- Joins a cart's axle beam to the slewing ring below it, on which a steered wheel turns.
- Datum: the pivot axis and the ring's top face. 0° points along the cart, 270° outboard.
- Beam: steel tube 100 wide, lying above along 90°–270°.
- Ring: six M12 threads on radius 142, from 0° in steps of 60°; two 10 mm dowels on radius 142 at 90° and 270°. Its top face spans radii 124 to 156.
- A 40 mm stop pin turns with the wheel on radius 58. It stands at 270° when straight and rises 16 above the ring. It must be stopped at ±49°.
- Two M12 switches on radius 106, 50° either side of 180° on the cart's left and of 0° on its right.
- A hood turns round it at radius 163.
- Load: 12 kN upward; 800 N m at the stop.
- 80 a year.

A disc of radius 160 covers the ring's face and stays 3 inside the hood. It is 18 thick after facing, so the stop pin ends 2 below the beam.

The stop is an arc slot, 42 wide for the 40 mm pin. Its centre line runs 48° each way, and the 1 mm of play at the end makes 49°. There the pin presses with 800 / 0.058 = 13.8 kN on 40 × 16 mm, about 22 MPa.

Four switch holes instead of two let one pad serve both sides of the cart. The six 13.5 mm screw holes lie clear of the beam, so the screws go in from above.

I laser-cut it from S355 plate and weld it to the beam. Only then is the underside faced and are the dowel holes reamed, because welding would pull the ring's seat out of flat.

The model, in OpenSCAD:

```openscad
/*
Ring pad. Its underside, the ring's seat, is faced and its dowel holes are reamed after it is welded to the beam.

The origin is on the pivot axis at mid-thickness, so the ring's top face lies at z = -9; 0° is +x and 270° is -y.
*/

$fn = 96;

SIDES = [-1, 1];  // signs that mirror the switch holes in x
CLEAR_M12 = 13.5;

function at_angle(radius, degrees) = radius * [cos(degrees), sin(degrees)];
function polar(radius, count, start = 0) =
    [for (k = [0 : count - 1]) at_angle(radius, start + k * 360 / count)];

STEER_LIMIT = 47;
STEER_STOP = 49;
PLATE = 20;
FACED = 2;
INNER_R = 106;
OUTER_R = 142;
OUTER_HOLES = polar(OUTER_R, 6);
OUTER_DOWELS = polar(OUTER_R, 2, 90);
FLAG_LEAD = 3;  // a switch sees the flag so many degrees before their middles meet
LIMIT_HOLES = [for (way = SIDES) at_angle(INNER_R, 180 + way * (STEER_LIMIT + FLAG_LEAD))];
STOP_PIN_R = 58;
STOP_PIN_D = 40;
STOP_PLAY = 1;
PAD_T = PLATE - FACED;
PAD_R = 160;

SWITCH_HOLES = [for (p = LIMIT_HOLES, way = SIDES) [way * p.x, p.y]];  // the cart's left side uses the pair about 180°, its right side the pair about 0°

sweep = STEER_STOP - STOP_PLAY / STOP_PIN_R * 180 / PI;

module holes(spots, d) {
    for (p = spots)
        translate(p) circle(d = d);
}

// Slot with round ends along an arc about the origin
module arc_slot(radius, start, angle, width) {
    r = width / 2;
    end = start + angle;
    n = 48;
    polygon(concat(
        [for (i = [0 : n]) at_angle(radius + r, start + angle * i / n)],
        [for (i = [1 : n - 1]) at_angle(radius, end) + at_angle(r, end + 180 * i / n)],
        [for (i = [0 : n]) at_angle(radius - r, end - angle * i / n)],
        [for (i = [1 : n - 1]) at_angle(radius, start) + at_angle(r, start + 180 + 180 * i / n)]
    ));
}

linear_extrude(height = PAD_T, center = true)
    difference() {
        circle(PAD_R, $fn = 360);
        arc_slot(STOP_PIN_R, -90 - sweep, 2 * sweep, STOP_PIN_D + 2 * STOP_PLAY);
        holes(OUTER_HOLES, CLEAR_M12);
        holes(OUTER_DOWELS, 10);
        holes(SWITCH_HOLES, 12);
    }
```
